A router's hollow steel base needs its left end closed. Vacuum and compressed air enter there. Datum: lower front corner, seen from the end.

- The base's section is 1,340 deep and 440 high. Its front rises to 391, then slopes back to full height at 170. Its folds have an outside radius of 24.
- Inside, a vacuum pipe of 76.2 outside and 69.85 bore ends against this part at (360, 290).
- Outside, on the same axis, sits a 50 long butterfly valve with a pipe flange, held by four M8 x 70 screws on a 104 square; 10 mm of each screw is left to hold. The open disc reaches 10 past the valve's face and is 48 wide there.
- An air cock has an M16 x 1.5 stud at (40, 65).
- A 1.1 kg air filter unit hangs on two M6 screws at (790, 270) and (890, 270).
- 60 a year.

The plate has to close the section, hold the fittings and pass the vacuum without a step. I cut it by laser from 7.94 mm S235, which welds to the base walls and is thick enough to be tapped. No nuts are then needed inside the base.

The outline follows the section, with 24 mm corners to match the folds, so the edge can be welded to the walls and the deck. The vacuum hole is 69.85, equal to the pipe's bore. The pipe butts against the inner face and is welded there, and the valve's open disc has room to turn through the hole.

The four M8 threads use the plate's full thickness, one screw diameter, which is enough for a valve and a pipe flange. The air cock's stud and the two filter screws also go into tapped holes. The plate stays flat and needs no milling.

The part in OpenSCAD (millimetres):

```openscad
// Left end plate. Closes the base, and takes vacuum and air. With left = false it is the plate for the other end, which has four M8 holes instead.
// The brief's datum, the lower front corner, lies at y = 160, z = 60; x runs inward from the outer face.

$fn = 96;

function pair(half, middle = 0) = [middle - half, middle + half];

PLATE = 7.94;
PIPE = 76.2;                    // vacuum pipe
PIPE_WALL = 3.175;
BASE_FRONT = 160;
BASE_BOTTOM = 60;
BASE_TOP = 500;
BASE_REAR = 1500;
BASE_BEND = 16;
SLOPE = 16;
SLOPE_END = 330;
KNEE = BASE_TOP - (SLOPE_END - BASE_FRONT) * tan(SLOPE);
VACUUM_Y = 520;
VACUUM_Z = 350;
VALVE_SCREWS = [for (y = pair(52, VACUUM_Y), z = pair(52, VACUUM_Z)) [y, z]];
AIR_UNIT = [1000, 330];
AIR_COCK = [200, 125];
STAY_Y = [700, 1250];
STAY_Z = 300;
STAY_SCREW = 45;

left = true;

round_ = BASE_BEND + PLATE;

// Round holes of diameter d, at spots [y, z].
module holes(d, spots) {
    for (spot = spots)
        translate(spot) circle(d = d);
}

module outline() {
    offset(r = round_) offset(delta = -round_)
        polygon([
            [BASE_FRONT, BASE_BOTTOM],
            [BASE_REAR, BASE_BOTTOM],
            [BASE_REAR, BASE_TOP],
            [SLOPE_END, BASE_TOP],
            [BASE_FRONT, KNEE]
        ]);
}

// The profile's x and y become y and z.
rotate([90, 0, 90])
    linear_extrude(height = PLATE)
        difference() {
            outline();
            if (left) {
                holes(PIPE - 2 * PIPE_WALL, [[VACUUM_Y, VACUUM_Z]]);
                holes(8, VALVE_SCREWS);
                holes(16, [AIR_COCK]);
                holes(6, [for (y = pair(50, AIR_UNIT[0])) [y, AIR_UNIT[1]]]);
            } else {
                holes(8, [for (y = STAY_Y, side = pair(STAY_SCREW)) [y + side, STAY_Z]]);
            }
        }
```
